- Base of a robotic mower: joins its units and keeps hosed water (IPX5) off the electronics.
- Datum: ground under the drive axle's middle; x sideways, y to tail, z up, mm.
- Two drive units enter sideways at z 98: spigot 39.5, flange at x ±114.2 on a 1.5 gasket, four 5.3 holes on a 61 circle.
- Cutter: 56.8 cylinder with side rails to x 37.5, axis y 90, slides 25, top at z 160.5; its cable goes inside.
- Caster: axis y 255, plate top z 114, three holes on a 48 circle; its 8 mm rod pushes up with 30 N.
- Battery, 102 × 22.3 × 68 high, from below at y -52.
- Circuit board: 136 wide, tapering to 92, y 148 to 271.5, underside z 142.
- Lid closes at z 150; its 3 mm wide tongue reaches down to z 148.7 and squeezes a 4 mm foam cord.
- Body mounts: (±58, -121), (±110, 150).
- Also fixed here: height latch's cover, screws (54, 73) and (54, 107), and battery cover, screws (±66, -52), both from below; charging plates on z 154, screws (±15, 276); front sensor board, 1.6 thick, upright at y -87.2; vent in a 10 mm hole, (-62, 95); service plug in a 16 mm hole, (-30, 228).
- Carried by the nose: 60 N.
- -10 to 50 °C; 40,000 a year.

So many mountings at fixed places call for one moulding. I use glass-filled polypropylene, PP-GF30, which is stiff and takes up hardly any water. The tub's walls are 3 mm.

The floor steps from z 68 at the battery to 82 at the cutter and 130 over the caster, which keeps the battery low and leaves room for cutter and caster beneath. The cutter gets a blind well, so its sliding fit needs no seal; only a 24 mm hole in the roof passes the cable. A moulded well needs draft, which would let the cylinder rattle. Five ribs with parallel crests therefore guide it, with 0.15 mm radial play at every height.

The mould parts under the flange round the rim. The motor pads face sideways, so each takes a slide. A groove in the rim, 4 mm deep, holds the foam cord. The lid's screw bosses stand outside it, tied to the flange by 9 mm webs. A hollow bar across the nose is the handle, and a ribbed socket takes the caster rod's thrust.

The model, in CadQuery:

```python
"""Lower chassis."""

import math
import cadquery as cq

AXLE_Z = 98
WHEEL_X = 130  # inner face of a drive wheel
SWIVEL_Y = 255
DISC_Y = 90
DRAFT = 1
POSTS = ((58, -121), (-58, -121), (110, 150), (-110, 150))  # suspension
BIG_PILOT = 3.9
BIG_BOSS = 9.6
SMALL_PILOT = 2.8
SMALL_BOSS = 7
WALL = 3
TUB = ((100, -98, 34), (100, 70, 150), (62, 284, 40))  # left corners of the rim: x, y, radius
RIM_Z, FLANGE_Z, FLANGE_OUT = 150, 143.5, 6
NOSE_FLOOR, MID_FLOOR, TAIL_FLOOR = 68, 82, 130
FLOOR_STEPS = ((30, 38), (138, 150))  # y at the foot and the head of each
GROOVE = (-1, 4)
GROOVE_Z = 146
CHASSIS_SCREWS = ((34, -109.5), (111.5, -56), (111.5, 44), (102.5, 122), (87, 210), (50.5, 291))  # left side
LUG_WEB = 9
CUP_R, CUP_Z, CUP_HOLE = 15, 112, 13
HANDLE_Y, HANDLE_HALF, HANDLE_W, HANDLE_Z = -150, 64, 14, 122
PAD_X, PAD_R, PAD_HOLE_R, PAD_SCREW_R = 113, 24.5, 20, 30.5
BAY_Y = -52
BAY = (104, 24.4)
BAY_TOP = 140.5
BAY_SCREW_X = 66
BAY_PORT_X = 43
GUIDE_Y, GUIDE_Z, GUIDE_SLOTS, CABLE_D = 54, 142, (58, 72), 4  # the slotted ribs that carry the cables
VENT_AT, VENT_HOLE = (-62, 95), 10
USB_AT, USB_HOLE = (-30, 228), 16  # service port, under the main board
FLANGE_FACE = -15.8
THRUST_WASHER, THRUST_SOCKET_Z = (4.3, 9, 0.8), 125  # the tail stands on the rod's end
HOLDER_PLATE = (111, 114)
HOLDER_SCREW_R = 24
HOUSING_R = 28.4
WELL_R, WELL_TOP, WELL_RIBS, SLIDE_PLAY, RACK_PLAY = 29.6, 164, 5, 0.15, 0.3  # radius at the mouth; the housing slides on the ribs' parallel crests
RACK_Y = 6.5
LUG_X = 37.5
LATCH_SCREWS = ((54, 17), (54, -17))
GLAND_X, GLAND_Y, GLAND_HOLE = 3, 10, 24  # the cutter's plug passes this hole; a split grommet then closes it round the lead
BOARD_T = 1.6
MAIN_BOARD_Z = 142
MAIN_SCREWS = ((61, 168), (-61, 168), (36, 266), (-36, 266))
PLATE_X = 15
PLATE_Z = 154
PLATE_SCREW_Y = 276
FRONT_BOARD_Y = -86.4
FRONT_BOARD_Z = 116
FRONT_RIB_X = 48.5
PACK_X = -4.2
PACK_Z = 71
BOARD_RESTS = ((16.5, 161), (-16.5, 161), (16, 203), (-21, 203))  # prop the circuit board beside its sockets


def plate(corners, radius=0.0, grow=0.0, z=0.0):
    """An outline at height z from corners (x, y) or (x, y, radius), grown outward by grow."""
    spots = [cq.Vector(c[0], c[1], z) for c in corners]
    hand = math.copysign(1, sum(a.cross(b).z for a, b in zip(spots, spots[1:] + spots[:1])))
    ends = []
    for k, corner in enumerate(corners):
        here = spots[k]
        back, ahead = (spots[k - 1] - here).normalized(), (spots[(k + 1) % len(spots)] - here).normalized()
        convex, half = hand * math.copysign(1, ahead.cross(back).z), back.getAngle(ahead) / 2
        middle, r = (back + ahead).normalized(), corner[2] if len(corner) > 2 else radius
        here, r = here - middle * (convex * grow / math.sin(half)), r + convex * grow if r else 0
        ends.append((here + back * (r / math.tan(half)), here + middle * (r / math.sin(half) - r), here + ahead * (r / math.tan(half))))
    edges = []
    for a, b in zip(ends, ends[1:] + ends[:1]):
        if (a[0] - a[2]).Length > 1e-6:
            edges.append(cq.Edge.makeThreePointArc(*a))
        if (a[2] - b[0]).Length > 1e-6:
            edges.append(cq.Edge.makeLine(a[2], b[0]))
    return cq.Wire.assembleEdges(edges)


def oblong(width, depth, x=0.0, y=0.0):
    return [(x + a * width / 2, y + b * depth / 2) for a, b in ((-1, -1), (1, -1), (1, 1), (-1, 1))]


def both_sides(left):
    return [*left, *((-c[0], *c[1:]) for c in left[::-1])]


def polar(radius, count, first=0.0, x=0.0, y=0.0):
    angles = [math.radians(first + 360 * k / count) for k in range(count)]
    return [(x + radius * math.cos(a), y + radius * math.sin(a)) for a in angles]


def extruded(corners, root, tip, draft, radius=0.0, grow=0.0):
    """An outline raised from height root to height tip, shrinking by the draft."""
    shrink = abs(tip - root) * math.tan(math.radians(draft))
    outlines = [plate(corners, radius, grow, root), plate(corners, radius, grow - shrink, tip)]
    return cq.Workplane(obj=cq.Solid.makeLoft(outlines, True))


def across(corners, grow=0.0):
    """A side outline (y, z) drawn right through the mower."""
    side = cq.Workplane("YZ", origin=(-200, 0, 0))
    return side.add(plate(corners, grow=grow).moved(cq.Location(side.plane))).toPending().extrude(400)


def posts(points, root, tip, d, draft=DRAFT):
    """Drafted bosses or core pins, d across at their tips."""
    height = abs(tip - root)
    foot = d / 2 + height * math.tan(math.radians(draft))
    return cq.Workplane().add(
        [cq.Solid.makeCone(foot, d / 2, height, cq.Vector(x, y, root), cq.Vector(0, 0, tip - root)) for x, y in points]
    )


def bores(points, low, high, d):
    return cq.Workplane("XY", origin=(0, 0, low)).pushPoints(points).circle(d / 2).extrude(high - low)


def ribs(lines, root, tip, thick, draft=0.6):
    """Drafted ribs, each from a to b, thick at their tips."""
    height = abs(tip - root)
    foot = thick + 2 * height * math.tan(math.radians(draft))
    group = cq.Workplane()
    for a, b in lines:
        middle = ((a[0] + b[0]) / 2, (a[1] + b[1]) / 2, root)
        plane = cq.Plane(middle, (b[0] - a[0], b[1] - a[1], 0), (0, 0, tip - root))
        group.add(cq.Workplane(plane).rect(math.dist(a, b), foot).extrude(height, taper=draft))
    return group


def tub_block(grow, root, tip):
    return extruded(both_sides(TUB), root, tip, DRAFT, grow=grow)


def tub_body(wall=0.0):
    (a, b), (c, d) = FLOOR_STEPS
    floors = [(-120, NOSE_FLOOR), (a, NOSE_FLOOR, 6), (b, MID_FLOOR, 4), (c, MID_FLOOR, 8), (d, TAIL_FLOOR, 6), (310, TAIL_FLOOR), (310, 170), (-120, 170)]
    body = tub_block(-wall, RIM_Z, NOSE_FLOOR - 5).intersect(across(floors, -wall))

    def round_the_floor(edge):
        box = edge.BoundingBox()
        crossing = box.ylen < 0.01 and 0 < edge.Center().y < 200
        return box.zmax < RIM_Z - 1 and not crossing

    return body.edges().filter(round_the_floor).fillet(4 - wall * 0.8)


def toward_rim(x, y, inside=1.5):
    """The nearest point inside the tub's wall."""
    here, spots = cq.Vector(x, y, 0), []
    for edge in plate(both_sides(TUB), grow=-inside).Edges():
        start, end = edge.startPoint(), edge.endPoint()
        if edge.geomType() == "CIRCLE":
            centre, middle = edge.arcCenter(), edge.positionAt(0.5)
            spot = centre + (here - centre).normalized() * edge.radius()
            if (spot - middle).Length > (start - middle).Length:
                continue  # beyond the ends of the arc
        else:
            along = (end - start).normalized()
            spot = start + along * min(max((here - start).dot(along), 0), (end - start).Length)
        spots.append(spot)
    return min(spots, key=lambda s: (s - here).Length).toTuple()[:2]


def at_axles(tools):
    """Tools set in both wheels' frames: z along the axle, outward from the wheel's inner face; x up."""
    frames = [cq.Location(cq.Plane((side * WHEEL_X, 0, AXLE_Z), (0, 0, 1), (side, 0, 0))) for side in (1, -1)]
    return cq.Workplane().add([tool.moved(frame) for frame in frames for tool in tools.vals()])


def well_body(grow, root, tip):
    """The well of the cutting module: its round bore and the channel for the rack."""
    slope = math.tan(math.radians(0.6))
    wider = grow + (MID_FLOOR - root) * slope
    low, high = DISC_Y - RACK_Y - 2, DISC_Y + RACK_Y + 2
    channel = [(0, low), (LUG_X + 0.8, low, 0.6), (LUG_X + 0.8, high, 0.6), (0, high)]
    bore = posts([(0, DISC_Y)], root, tip, 2 * (WELL_R + wider - (tip - root) * slope), 0.6)
    return bore.union(extruded(channel, root, tip, 0.6, grow=wider + RACK_PLAY))


def well_ribs():
    """Narrow ribs whose crests have no draft, so that the housing's play is the same at each height."""
    crest, turn = HOUSING_R + SLIDE_PLAY, 180 / WELL_RIBS
    way = (
        cq.Workplane("XZ", origin=(0, DISC_Y, 0))
        .polyline([(0, MID_FLOOR), (WELL_R + 0.2, MID_FLOOR), (crest, MID_FLOOR + 1.5), (crest, WELL_TOP + 1), (0, WELL_TOP + 1)])
        .close()
        .revolve(360, (0, 0, 0), (0, 1, 0))
        .val()
    )
    lines = zip(polar(crest - 2, WELL_RIBS, turn, y=DISC_Y), polar(WELL_R + 2, WELL_RIBS, turn, y=DISC_Y))
    return cq.Workplane().add([rib.cut(way) for rib in ribs(lines, WELL_TOP + 1, MID_FLOOR, 2).vals()])


def handle_bar(grow, root, tip):
    half, front, back = HANDLE_HALF, HANDLE_Y, POSTS[0][1] - 6
    left = [(half - HANDLE_W, front + HANDLE_W, 3), (half - HANDLE_W, back), (half, back), (half, front, HANDLE_W + 3)]
    return extruded(both_sides(left), root, tip, DRAFT, grow=grow)


HOLDER_SCREWS = polar(HOLDER_SCREW_R, 3, -90, y=SWIVEL_Y)
RIM_SCREWS = both_sides(CHASSIS_SCREWS)
BAY_SCREWS = [(side * BAY_SCREW_X, BAY_Y) for side in (1, -1)]
CONTACT_SCREWS = [(side * PLATE_X, PLATE_SCREW_Y) for side in (1, -1)]

pad_face, wall_at = PAD_X - WHEEL_X, TUB[0][0] - WHEEL_X - 2.6
tub = tub_body()

# sealing flange, screw lugs
webs = [(p, toward_rim(*p)) for p in RIM_SCREWS]
tub = (
    tub.union(tub_block(FLANGE_OUT, FLANGE_Z, RIM_Z))
    .union(ribs(webs, FLANGE_Z, RIM_Z - 14, 2))
    .union(posts(RIM_SCREWS, FLANGE_Z, RIM_Z - 15.5, BIG_BOSS + 0.6).add(posts(RIM_SCREWS, FLANGE_Z, RIM_Z, BIG_BOSS + 0.65)))
    .union(ribs(webs, FLANGE_Z, RIM_Z - 1, LUG_WEB))
)

# suspension cups, carrying handle
for x, y in POSTS:
    cup, foot = cq.Vector(x, y, 0), cq.Vector(*toward_rim(x, y, 2.2), 0)
    aside = (foot - cup).normalized().cross(cq.Vector(0, 0, 8))
    lines = [((cup + aside * k).toTuple()[:2], (foot + aside * k).toTuple()[:2]) for k in (1, -1)]
    tub = tub.union(ribs(lines, FLANGE_Z, CUP_Z + 2 if y < 0 else TAIL_FLOOR + 4.5, 2))
tub = (
    tub.union(handle_bar(0, FLANGE_Z, HANDLE_Z))
    .cut(handle_bar(-2.6, FLANGE_Z, HANDLE_Z + WALL))
    .union(posts(POSTS, FLANGE_Z, CUP_Z, 2 * CUP_R))
    .cut(posts(POSTS, FLANGE_Z, CUP_Z + WALL, 2 * (CUP_R - 2.6)).add(bores(POSTS, CUP_Z, FLANGE_Z, CUP_HOLE)))
)

# motor pads
spots = polar(PAD_SCREW_R, 4, 45)
pad = posts([(0, 0)], wall_at, pad_face, 2 * PAD_R).add(ribs([((0, 0), p) for p in spots], wall_at, pad_face - 1, 3))
tub = (
    tub.union(at_axles(pad))
    .union(at_axles(posts(spots, wall_at, FLANGE_FACE, BIG_BOSS)))
    .cut(tub_body(WALL))
    .cut(tub_block(GROOVE[1], RIM_Z, GROOVE_Z).cut(tub_block(GROOVE[0] + 0.07, GROOVE_Z, RIM_Z)))
    .cut(at_axles(posts([(0, 0)], pad_face, wall_at - 6, 2 * PAD_HOLE_R - 0.2, 0.6)))
    .cut(at_axles(bores(spots, FLANGE_FACE - 14.5, FLANGE_FACE, BIG_PILOT)))
)

# battery bay
port = cq.Workplane("XY", origin=(BAY_PORT_X, BAY_Y, BAY_TOP - 1)).rect(15, 12).extrude(5).edges("|Z").fillet(2)
pack_stop = ((PACK_X + 43.1, BAY_Y + 7.6), (PACK_X + 43.1, BAY_Y + BAY[1] / 2 + 1))  # keeps the pack off its plug
tub = (
    tub.union(extruded(oblong(BAY[0] + 5, BAY[1] + 5, 0, BAY_Y), NOSE_FLOOR + 1, BAY_TOP + 2.5, 0.6, radius=7.5))
    .cut(extruded(oblong(*BAY, 0, BAY_Y), NOSE_FLOOR, BAY_TOP, 0.6, radius=5))
    .cut(port)
    .union(ribs([pack_stop], BAY_TOP + 1, PACK_Z + 2, 1.6))
    .union(posts(BAY_SCREWS, NOSE_FLOOR + 1, NOSE_FLOOR + 16, BIG_BOSS))
    .cut(bores(BAY_SCREWS, NOSE_FLOOR, NOSE_FLOOR + 13.5, BIG_PILOT))
)

# well of the cutting module, latch bosses, vent, service port
latches = [(x, y + DISC_Y) for x, y in LATCH_SCREWS]
tub = (
    tub.union(well_body(WALL, MID_FLOOR + 1, WELL_TOP + WALL))
    .union(ribs([((0, DISC_Y), p) for p in polar(HOUSING_R + 16, 4, 45, y=DISC_Y)], MID_FLOOR + 1, MID_FLOOR + 26, 1.8))
    .cut(well_body(0, MID_FLOOR, WELL_TOP).cut(well_ribs()))
    .union(posts(latches, MID_FLOOR + 1, MID_FLOOR + 17, BIG_BOSS))
    .cut(bores(latches, MID_FLOOR, MID_FLOOR + 14.5, BIG_PILOT))
    .cut(bores([(GLAND_X, DISC_Y + GLAND_Y)], WELL_TOP - 1, WELL_TOP + 5, GLAND_HOLE))
    .cut(bores([VENT_AT], MID_FLOOR - 1, MID_FLOOR + 5, VENT_HOLE))
    .cut(bores([USB_AT], TAIL_FLOOR - 1, TAIL_FLOOR + 5, USB_HOLE))
)

# cable guides, floor ribs
for side in (1, -1):
    slots = [((side * x, GUIDE_Y - 4), (side * x, GUIDE_Y + 4)) for x in GUIDE_SLOTS]
    guide = ((side * (GUIDE_SLOTS[0] - 7), GUIDE_Y), (side * (TUB[0][0] - 1.8), GUIDE_Y))
    tub = tub.union(
        ribs([guide], MID_FLOOR + 2.5, GUIDE_Z + 6, 1.6).cut(ribs(slots, RIM_Z, GUIDE_Z - CABLE_D / 2 - 0.4, CABLE_D + 0.2))
    )
nose_ribs = [((x, BAY_Y + BAY[1] / 2 + 1), (x, FLOOR_STEPS[0][0] + 1)) for x in (-42, -14, 14, 42)]
tail_ribs = [((-x, y), (x, y)) for x, y in ((77.5, 185), (72, 215), (67, 245))]
tub = tub.union(ribs(nose_ribs, NOSE_FLOOR + 1, NOSE_FLOOR + 9, 1.8)).union(ribs(tail_ribs, TAIL_FLOOR + 2, TAIL_FLOOR + 7, 1.8))

# caster bosses and thrust socket, posts for the board and the charging plates, slotted ribs for the front board
swivel = (0, SWIVEL_Y)
thrust_boss = posts([swivel], TAIL_FLOOR + 1, THRUST_SOCKET_Z, THRUST_WASHER[1] + 4.6)
thrust_ribs = ribs([(swivel, p) for p in HOLDER_SCREWS], TAIL_FLOOR + 1, THRUST_SOCKET_Z + 0.5, 2)
contact_ribs = ribs([((x, y), (x, TUB[2][1] - 1.5)) for x, y in CONTACT_SCREWS], TAIL_FLOOR + 2, RIM_Z - 5, 1.8)
contact_cores = posts(CONTACT_SCREWS, PLATE_Z - 9, TAIL_FLOOR + 5, SMALL_PILOT - 0.4, 0.6)
tub = (
    tub.union(posts(HOLDER_SCREWS, TAIL_FLOOR + 1, HOLDER_PLATE[1], BIG_BOSS))
    .union(thrust_boss.add(thrust_ribs))
    .cut(posts([swivel], THRUST_SOCKET_Z, TAIL_FLOOR, THRUST_WASHER[1] + 0.3, 3))
    .union(posts(CONTACT_SCREWS, TAIL_FLOOR + 2, PLATE_Z, SMALL_BOSS).add(contact_ribs))
    .cut(bores(CONTACT_SCREWS, PLATE_Z - 10, PLATE_Z, SMALL_PILOT).add(contact_cores))
    .cut(bores(HOLDER_SCREWS, HOLDER_PLATE[1], TAIL_FLOOR, BIG_PILOT))
    .union(posts(MAIN_SCREWS, TAIL_FLOOR + 2, MAIN_BOARD_Z, SMALL_BOSS).add(posts(BOARD_RESTS, TAIL_FLOOR + 2, MAIN_BOARD_Z, 3.5)))
    .cut(bores(MAIN_SCREWS, MAIN_BOARD_Z - 9.5, MAIN_BOARD_Z, SMALL_PILOT))
)
front_ribs = [((x, TUB[0][1] + 2.2), (x, FRONT_BOARD_Y + 7)) for x in (FRONT_RIB_X, -FRONT_RIB_X)]
front_slots = [((x - 5, FRONT_BOARD_Y - BOARD_T / 2), (x + 5, FRONT_BOARD_Y - BOARD_T / 2)) for x in (FRONT_RIB_X, -FRONT_RIB_X)]
tub = (
    tub.union(ribs(front_ribs, NOSE_FLOOR + 2.5, FRONT_BOARD_Z + 22, 1.6))
    .cut(ribs(front_slots, FRONT_BOARD_Z + 23, FRONT_BOARD_Z + 4, BOARD_T + 0.2))
    .cut(bores(RIM_SCREWS, RIM_Z - 16, RIM_Z, BIG_PILOT))
)

result = tub
```
